- This tube meters liquid R134a from a pulsed solenoid valve into the top of a suction accumulator, to cool the gas on its way to the compressor.
- While the valve is open it should pass about 2.5 g/s, from roughly 12 bar to 3 bar.
- Coordinates: x from the cabinet's centre line, y from its front, z from the bench.
- Valve outlet: 2.0 mm brazing socket facing -x, mouth at (32, 146, 34), 11 mm deep.
- Accumulator inlet: 2.0 mm brazing socket facing up at (-69, 164), mouth at z = 181.7. It opens into the vessel at z = 167.7.
- The accumulator stands at (-81, 164); its insulation, fitted later, has a 27 mm radius up to the socket's mouth.
- Keep between the fan screws (y = 139.5) and the compressor's foot (y = 182), and below the pipes at z = 207.
- Design pressure 21 bar; some vibration. 1,500 a year.

The tube is the restriction as well as the connection, so bore and length are chosen together: 0.7 mm bore and about 0.30 m. The flow is an estimate, to be trimmed on a load test.

Copper brazes easily and bends cold. The outside is 1.9 mm to suit the sockets, which leaves a 0.6 mm wall. At 21 bar the stress at the bore is under 3 MPa.

From the valve the tube runs level to x = -59, rises beside the accumulator, crosses over at z = 194.7 and drops into the inlet. The riser clears the insulation by about 0.5 mm. All three bends have an 8 mm radius, over four diameters, so one bending tool does them without closing the bore.

It laps the valve's socket by 10 mm. At the other end it stands 3 mm into the vessel, so that braze metal can't run over its mouth.

CAD program (build123d, mm):

```python
"""Injection tube."""

from math import cos, radians, sin, sqrt
from build123d import *

DEPTH = 390
FOOT = 16
T, CHASSIS_T = 1.2, 1.5
BASE_Z = FOOT + T
FLOOR = BASE_Z + CHASSIS_T
TUBE_X = 70
ELBOW_SEAT = 12
PORT_X = (25.5, -29.5)
PORT_Y = 388
PORT_Z = 501
BORE = 9
TANK_Y = 270
TANK_R = 85
RIM_Z = 470
GASKET_GAP = 2
LID_Z = RIM_Z + GASKET_GAP
DRAIN_ANGLE = 303
OVERFLOW_ANGLE = 77
STUB_D = 9.53
PIPE_D, PIPE_Y, PIPE_R, RETURN_Z, OVERFLOW_END, PORT_TAIL = 12, 38, 24, 350, DEPTH + 30, 20
EVAPORATOR = dict(r=66, pitch=10, turns=8, low=327, bend=24, reach=42, start=285, end=245)
PUMP_POST = 107
LUG_T = 3
PUMP_Z = LID_Z - PUMP_POST - LUG_T
CHAMBER_H = 14
WALL = 2.5
SPIGOT_Z, SPIGOT_L, LINK_L = PUMP_Z + CHAMBER_H + WALL, 12, 30  # a short hose takes up the riser's welding tolerance
FIN_X = -84
FIN_Y = 12
FIN_Z = 24
SUCTION_D, EVAPORATOR_D, LARGE, SMALL, CAPILLARY_D, LINE_WALL, LAP = 9.53, 8, 7.94, 6.35, 2.2, 0.7, 12
TUBE_PITCH = 25
MOUTH_X = 84
LINE_X = 98
SLEEVE_T = 6
COIL = [(FIN_Y + 11.2 + k % 2 * TUBE_PITCH * cos(radians(30)), FIN_Z + 10 + k * TUBE_PITCH / 2) for k in range(20)]
DISCHARGE, SUCTION = (MOUTH_X, 235, 130), (80, 360, 190)
LIQUID_Z = COIL[0][1]
DRIER_Y = 52
DRIER_L = 88
CROSS_SEAT = 6
CROSS_Y = DRIER_Y + DRIER_L + CROSS_SEAT
CAPILLARY_Y, CAPILLARY_R, CAPILLARY_PITCH, CAPILLARY_TURNS = 186, 25, 2.7, 6  # 1.25 m of 1.0 bore pass about 3.5 g/s
CAPILLARY_X = LINE_X - CAPILLARY_TURNS * CAPILLARY_PITCH
VALVE_X = 58
INJECTION_D, INJECTION_BORE = 1.9, 0.7  # pulsed more as the bath warms, it cools the suction gas and parks spare charge in the accumulator
ACCUMULATOR = Vector(-81, 164, FLOOR + SLEEVE_T)
ACCUMULATOR_H = 145
ACCUMULATOR_PORTS = [(-4, 11.5), (-4, -11.5), (12, 0)]  # in, out, injection
X, Y, Z = Vector(1, 0, 0), Vector(0, 1, 0), Vector(0, 0, 1)
CUT = Mode.SUBTRACT


def polar(r, angle, z=0):
    return Vector(r * cos(radians(angle)), r * sin(radians(angle)), z)


def tube(path, d, wall=0):
    with BuildPart() as part:
        with BuildSketch(Plane(path @ 0, z_dir=path % 0)):
            Circle(d / 2)
            if wall:
                Circle(d / 2 - wall, mode=CUT)
        sweep(path=path)
    return part.part


def bent(corners, radius):
    with BuildLine(mode=Mode.PRIVATE) as path:
        FilletPolyline(corners, radius=radius)
    return path.wire()


def arcs(curve, pairs, first, last):
    """Follows a helix or spline with pairs of tangent arcs, entering along first and leaving along last."""
    marks = [k / pairs for k in (0.15, *range(1, pairs), pairs - 0.15)]
    stations = [(curve @ 0, first), *[(curve @ u, curve % u) for u in marks], (curve @ 1, last)]
    for (a, s), (b, t) in zip(stations, stations[1:]):
        along, turn = (b - a).dot(s + t), 2 - 2 * s.dot(t)
        arm = (sqrt(along**2 + turn * (b - a).length**2) - along) / turn
        middle = (a + b + (s - t) * arm) / 2
        TangentArc(a, middle, tangent=s)
        TangentArc(middle, b, tangent=b - t * arm - middle)


def evaporator_path(r, pitch, turns, low, bend, reach, start, end):
    """Up through the tank's floor, round the helix to the top, and down again outside it."""
    high = low + turns * pitch
    with BuildLine(mode=Mode.PRIVATE) as path:
        FilletPolyline((r, -reach, end), (r, -reach, low), (r, 0, low), radius=bend)
        arcs(Pos(Z=low) * Edge.make_helix(pitch, high - low, r), 2 * turns, Y, Y)
        FilletPolyline((r, 0, high), (r, reach, high), (r, reach, end), radius=bend)
    return path.wire().rotate(Axis.Z, start)


def legs(path):
    return [Vector((path @ end).X, (path @ end).Y) for end in (0, 1)]


def u_path(leg):
    with BuildLine(mode=Mode.PRIVATE) as path:
        Line((leg, 0), (0, 0))
        TangentArc((0, 0), (0, TUBE_PITCH), tangent=-X)
        Line((0, TUBE_PITCH), (leg, TUBE_PITCH))
    return path.wire()


def capillary_path():
    end, up = EVAPORATOR["end"], Vector(CAPILLARY_X, CAPILLARY_Y + CAPILLARY_R + 4)
    with BuildLine(mode=Mode.PRIVATE) as path:
        Line((LINE_X, CROSS_Y + CROSS_SEAT - 2, LIQUID_Z), (LINE_X, CAPILLARY_Y, LIQUID_Z))
        helix = Edge.make_helix(CAPILLARY_PITCH, LINE_X - CAPILLARY_X, CAPILLARY_R, lefthand=True)
        arcs(Plane((LINE_X, CAPILLARY_Y, LIQUID_Z + CAPILLARY_R), -Z, -X) * helix, 2 * CAPILLARY_TURNS, Y, Y)
        FilletPolyline((CAPILLARY_X, CAPILLARY_Y, LIQUID_Z), up + Z * LIQUID_Z, up + Z * (end - 22), COIL_IN + Z * (end - 22), COIL_IN + Z * (end + 15), radius=8)
    return path.wire()


def hoop(a, b, top, *between):
    """Up from a, across at the height top, and down to b."""
    return [a, *[Vector(*tuple(p)[:2], top) for p in (a, *between, b)], b]


def pipe_path(z, short=PORT_TAIL + 2):
    return bent([(0, 0, z), (0, 0, PORT_Z), (0, PORT_Y - short - TANK_Y - PIPE_Y, PORT_Z)], PIPE_R)


COIL_LEGS = legs(evaporator_path(**EVAPORATOR))
COIL_OUT, COIL_IN = [leg + Y * TANK_Y for leg in COIL_LEGS]
HAIRPIN_X, RETURN_X = FIN_X - 5, MOUTH_X + 4
VAPOUR_IN, VAPOUR_OUT, INJECTION = [ACCUMULATOR + (*port, ACCUMULATOR_H) for port in ACCUMULATOR_PORTS]
VAPOUR_Z, SUCTION_LOOP = 218, (255, (SUCTION[0], VAPOUR_OUT.Y))
DISCHARGE_LOOP = [COIL[-1], (275, COIL[-1][1]), (275, 70), (DISCHARGE[1], 70), DISCHARGE[1:]]  # both loops give as the compressor rocks
DRAIN_BEND = polar(TUBE_X / cos(radians(DRAIN_ANGLE)), DRAIN_ANGLE)
OVERFLOW_BEND = polar(PORT_X[0] / cos(radians(OVERFLOW_ANGLE)), OVERFLOW_ANGLE)
TUBES = {
    "hairpin": (u_path(MOUTH_X - HAIRPIN_X), LARGE, LINE_WALL),
    "return_bend": (u_path(RETURN_X - MOUTH_X + LAP), SMALL, LINE_WALL),
    "discharge_line": (bent([(MOUTH_X - LAP, *COIL[-1]), *[(LINE_X, *p) for p in DISCHARGE_LOOP], (MOUTH_X - LAP, *DISCHARGE[1:])], TUBE_PITCH / 2), SMALL, LINE_WALL),
    "liquid_line": (bent([(MOUTH_X - LAP, *COIL[0]), (LINE_X, *COIL[0]), (LINE_X, DRIER_Y + LAP, LIQUID_Z)], TUBE_PITCH / 2), SMALL, LINE_WALL),
    "capillary": (capillary_path(), CAPILLARY_D, 0.6),
    "injection_tube": (bent([(VALVE_X - 16, CROSS_Y, LIQUID_Z), *hoop((ACCUMULATOR.X + 22, CROSS_Y, LIQUID_Z), INJECTION - Z * 5, INJECTION.Z + 25)], 8),
                       INJECTION_D, (INJECTION_D - INJECTION_BORE) / 2),
    "evaporator": (evaporator_path(**EVAPORATOR), EVAPORATOR_D, 1),
    "vapour_line": (bent(hoop(COIL_OUT + Z * (EVAPORATOR["end"] + LAP), VAPOUR_IN, VAPOUR_Z), PIPE_R), SUCTION_D, LINE_WALL),
    "suction_line": (bent(hoop(VAPOUR_OUT, Vector(SUCTION) - Z * LAP, *SUCTION_LOOP), PIPE_R), SUCTION_D, LINE_WALL),
    "riser": (pipe_path(SPIGOT_Z + LINK_L - SPIGOT_L), PIPE_D, (PIPE_D - BORE) / 2),
    "return_pipe": (pipe_path(RETURN_Z), PIPE_D, (PIPE_D - BORE) / 2),
    "overflow_tube": (bent([polar(TANK_R - 3, OVERFLOW_ANGLE), OVERFLOW_BEND, (PORT_X[0], OVERFLOW_END - TANK_Y)], 40), STUB_D, 0.9),
    "drain_pipe": (bent([polar(TANK_R - 3, DRAIN_ANGLE), DRAIN_BEND, (TUBE_X, ELBOW_SEAT + 1 - TANK_Y)], 40), STUB_D, 0.9),
}

result = tube(*TUBES['injection_tube'])
```
